This is the outer skin of a right thigh link with a knee motor, 2,000 a year, for hire use in rain; from the knee axis, with x toward the foot, y forward and z outward from the metal spar's face, ST2.9 screws come through the spar at (-50, 26), (-160, 25), (-160, -10) and (-222, 31). It covers a motor 74.5 mm across and 28.5 mm high with screw heads at its centre up to z = 34.8, and a 92 × 48 mm driver board centred at (-102, 7.5) that must be sealed off from the knee, and may rise to z = 44. The shank turns round the knee at 43.2 mm radius and folds 135° rearward, a cable plug enters from the rear at x = -236 to -194 and up to z = 3 with a 1.1 mm latch barb on top, a 14 mm wide sensor pane at (-204, 49.5) looks footward and 15° forward, and a 2 × 12 mm light shows at (0, -21). Under the motor the shank's dish turns with its edge at z = -6. A cover closes the link from below, with a bulkhead round the plug that ends at z = 3.05, and six leads run from the knee to the driver at y = -4.3 to 14.9 and up to z = 8.3.

One moulding covers both motor and link, so the light's slit is the only opening over the motor. PC-ABS takes knocks, and a 1.8 mm wall is enough because the spar carries the knee's load.

The drum has a radius of 42.5 mm, 0.7 mm inside the turning shank. Its top stands 37 mm over the spar, which leaves 0.4 mm above the screw heads. A 4 mm radius blends it into the link. Behind the knee the link's edge is cut back to make room for the folding shank.

Openings for plug and pane run in from the lower rim with 3.2° of taper, so the mould's two halves shut on each other and need no slide. The wall left above the plug is what its barb catches.

Four 5.8 mm bosses stand on the spar. A rib hangs from the roof at x = -41.4 and ends 0.6 mm above the spar, but for a notch 23 mm wide and 9.5 mm high that lets the leads through. A second one runs round the plug's bay and ends 0.6 mm above the cover's bulkhead. Sealant fills both gaps and the notch round the leads, and with a bead along the cover's rim it closes off the driver.

CAD program (CadQuery, mm):

```python
"""Right thigh shell, drawn as the left one with y rearward, and mirrored at the end.

z = 18 here is the spar's outer face, the brief's z = 0.
"""

import math
import cadquery as cq

WALL = 1.8
DRAFT = math.tan(math.radians(1))
SHUT_DRAFT = math.tan(math.radians(3.2))  # where steel shuts on steel
DRUM_R, DRUM_H, DRUM_SEAM = 42.5, 55, 12.5
DRUM_SHOULDER, DRUM_CROWN_R, DRUM_BLEND = (41.6, 49.5), 34.5, 4
LIGHT_AT, LIGHT_SIZE = (0, 21), (2, 12)
THIGH_PLAN = [(-238, 27.5, 4), (-238, -40, 7), (-219, -62, 6), (-206, -61, 4), (-200, -38.5, 2), (-8, -40, 4), (-8, -13, 4), (-64, 29.5, 9), (-183, 24.5, 4), (-191, 28, 5)]
THIGH_SHOULDER, THIGH_RIDGE = 22, 38
THIGH_BEVEL = (2, 2.5, 2, 1.5, 7, 1, 5, 5.5, 3.5, 1)
THIGH_TOP = [(-245, 26.7, 0.3), (-170, 29.8, 0.3), (-100, 32.7, 0.8), (-45, 35, 4.5), (0, 36.5, 8)]  # x, height, droop at the front edge
THIGH_SCREWS = [(-50, -26), (-160, -25), (-160, 10), (-222, -31)]
BAY_X, BAY_Y, BAY_TOP = -193, 18.6, 21.05  # the bay for the cable plug
WINDOW_AT = (-204.2, -49.5)
WINDOW_HEADING = -15
WINDOW_W = 14
WINDOW_TOP = 23
RIB_T, SEAL_GAP, BEAD_W = 1.4, 0.6, 2.6  # the walls that close the thigh's dry room, and the sealant on them
DAM_X, DAM_NOTCH = -41.4, (-17, 6, 27.5)  # the wall toward the knee; its notch for the leads: from y, to y, top
TAP_PILOT = 2.3
BOSS_D = 5.8
SPAR_T = 4
THIGH_SPAR_Z = 14
THIGH_SPAR_TOP = THIGH_SPAR_Z + SPAR_T


def oblong(x0, x1, y0, y1, r):
    return [(x0, y0, r), (x1, y0, r), (x1, y1, r), (x0, y1, r)]


def inset(corners, by):
    """The outline with its sides moved inward, all alike or each by its own amount."""
    by = by if isinstance(by, (tuple, list)) else [by] * len(corners)
    out = []
    for k, (x, y, r) in enumerate(corners):
        p = cq.Vector(x, y, 0)
        a = (p - cq.Vector(*corners[k - 1][:2], 0)).normalized()
        b = (cq.Vector(*corners[(k + 1) % len(corners)][:2], 0) - p).normalized()
        turn = a.cross(b).z
        p = p + (b * by[k - 1] - a * by[k]) * (1 / turn)
        out.append((p.x, p.y, max(r - math.copysign(min(by[k - 1], by[k]), turn), 0.5)))
    return out


def rim(corners, z=0):
    """The outline as a wire at height z."""
    arcs = []
    for k, (x, y, r) in enumerate(corners):
        p = cq.Vector(x, y, z)
        a = (cq.Vector(*corners[k - 1][:2], z) - p).normalized()
        b = (cq.Vector(*corners[(k + 1) % len(corners)][:2], z) - p).normalized()
        half = math.acos(a.dot(b)) / 2
        arcs.append((p + a * (r / math.tan(half)), p + (a + b).normalized() * (r / math.sin(half) - r), p + b * (r / math.tan(half))))
    edges = []
    for k, arc in enumerate(arcs):
        edges += [cq.Edge.makeLine(arcs[k - 1][2], arc[0]), cq.Edge.makeThreePointArc(*arc)]
    return cq.Wire.assembleEdges(edges)


def drafted(corners, *levels):
    """A solid through the outline at levels (z, inset)."""
    return cq.Solid.makeLoft([rim(inset(corners, by), z) for z, by in levels], True)


def tapered(corners, z0, z1, slope=DRAFT):
    """The outline at z0, narrowing toward z1."""
    return drafted(corners, *sorted([(z0, 0), (z1, abs(z1 - z0) * slope)]))


def post(at, d, z0, z1, slope=DRAFT / 2):
    """A boss or core pin, d across at z0, that widens toward z1."""
    return cq.Solid.makeCone(d / 2, d / 2 + (z1 - z0) * slope, z1 - z0, cq.Vector(*at, z0), cq.Vector(0, 0, 1))


def above_thigh(wall):
    """The space over the thigh's crowned top."""
    crowns = [
        cq.Wire.assembleEdges([cq.Edge.makeSpline([cq.Vector(x, y, z - wall - droop * ((y - 2) / 42) ** 2) for y in (-70, -40, -10, 15, 40)])])
        for x, z, droop in THIGH_TOP
    ]
    top = cq.Workplane(obj=cq.Solid.makeLoft(crowns)).faces("%BSPLINE").val()
    return cq.Solid.extrudeLinear(top, cq.Vector(0, 0, 40))


def thigh_skin(wall=0.0):
    """Thigh link and drum in one; with a wall, the room inside."""
    foot, lean = DRUM_SEAM - bool(wall), (THIGH_SHOULDER - DRUM_SEAM) * SHUT_DRAFT
    link = cq.Workplane(
        obj=drafted(THIGH_PLAN, (foot, wall), (THIGH_SHOULDER, wall + lean), (THIGH_RIDGE, [wall + lean + b for b in THIGH_BEVEL]))
    ).cut(above_thigh(wall))
    if not wall:
        top = max(link.faces().vals(), key=lambda f: f.Area() * (f.Center().z > THIGH_SHOULDER))
        link = link.newObject(top.Edges()).fillet(1.5)

    section = (
        cq.Sketch()
        .polygon([
            (0, foot),
            (DRUM_R - wall, foot),
            (DRUM_SHOULDER[0] - wall, DRUM_SHOULDER[1] - wall / 2),
            (DRUM_CROWN_R - wall / 3, DRUM_H - wall),
            (0, DRUM_H - wall),
            (0, foot),
        ])
        .vertices(cq.selectors.BoxSelector((1, THIGH_RIDGE, -1), (DRUM_R + 1, DRUM_H + 1, 1)))
        .fillet(4 - wall)
    )
    skin = cq.Workplane("XZ").placeSketch(section).revolve(360, (0, 0, 0), (0, 1, 0)).union(link)
    if not wall:  # the link flows into the drum
        seam = [
            e for e in skin.edges().vals()
            if e.Center().z > DRUM_SEAM + 1
            and all(p.x < 0 and math.hypot(p.x, p.y) < DRUM_R + 0.01 for p in (e.startPoint(), e.endPoint()))
        ]
        skin = skin.newObject(seam).fillet(DRUM_BLEND)
    return skin


def thigh_top(x):
    (x0, z0, _), (x1, z1, _) = THIGH_TOP[0], THIGH_TOP[-2]
    return z0 + (z1 - z0) * (x - x0) / (x1 - x0)


def bay_wall(side=THIGH_PLAN[0][1] + 2):
    """The line of the wall round the plug's bay, out to y = side."""
    x, y, end, thick = BAY_X + 0.1, BAY_Y - 0.1, THIGH_PLAN[0][0], RIB_T
    return [(end, y - thick, 0.5), (x + thick, y - thick, 1 + thick), (x + thick, side, 0.5), (x, side, 0.5), (x, y, 1), (end, y, 0.5)]


def across_thigh(thick):
    return oblong(DAM_X - thick / 2, DAM_X + thick / 2, -DRUM_R, DRUM_R / 2, 0.5)


def dam_notch(thick):
    return tapered(oblong(DAM_X - thick / 2, DAM_X + thick / 2, *DAM_NOTCH[:2], 0.5), THIGH_SPAR_TOP, DAM_NOTCH[2])


shell = thigh_skin().cut(thigh_skin(WALL))
mid_skin = thigh_skin(WALL / 2)

# walls that hang from the roof, over the cover's bulkhead and over the spar
walls = (
    cq.Workplane(obj=tapered(bay_wall(), THIGH_TOP[1][1], BAY_TOP + SEAL_GAP, DRAFT / 2))
    .union(cq.Workplane(obj=tapered(across_thigh(RIB_T), THIGH_RIDGE, THIGH_SPAR_TOP + SEAL_GAP, DRAFT / 2)))
    .cut(dam_notch(BEAD_W))
    .intersect(mid_skin)
)
shell = shell.union(walls)

for at in THIGH_SCREWS:
    boss = cq.Workplane(obj=post(at, BOSS_D, THIGH_SPAR_TOP, THIGH_RIDGE)).intersect(mid_skin)
    pilot = post(at, TAP_PILOT + 0.15, THIGH_SPAR_TOP, min(thigh_top(at[0]) - WALL, 30), -DRAFT / 2)
    shell = shell.union(boss).cut(pilot)

# The plug's bay, the sensors' window and the slit of the status light
bay = tapered(oblong(-242, BAY_X + 0.5, BAY_Y - 0.5, 34, 1.2), DRUM_SEAM - 1, BAY_TOP, SHUT_DRAFT)
WINDOW = cq.Location(cq.Vector(*WINDOW_AT, 0), cq.Vector(0, 0, 1), WINDOW_HEADING)  # x looks out of the horn
window = tapered(oblong(-2.9, 3, -WINDOW_W / 2 - 0.15, WINDOW_W / 2 + 0.15, 0.8), DRUM_SEAM - 1, WINDOW_TOP, SHUT_DRAFT).moved(WINDOW)
light = (
    cq.Workplane("XY", origin=(*LIGHT_AT, DRUM_H - WALL - 0.5))
    .rect(*LIGHT_SIZE)
    .extrude(WALL + 0.5)
    .edges("|Z")
    .fillet(0.8)
)
shell = shell.cut(bay).cut(window).cut(light)

result = shell.mirror("XZ")
```
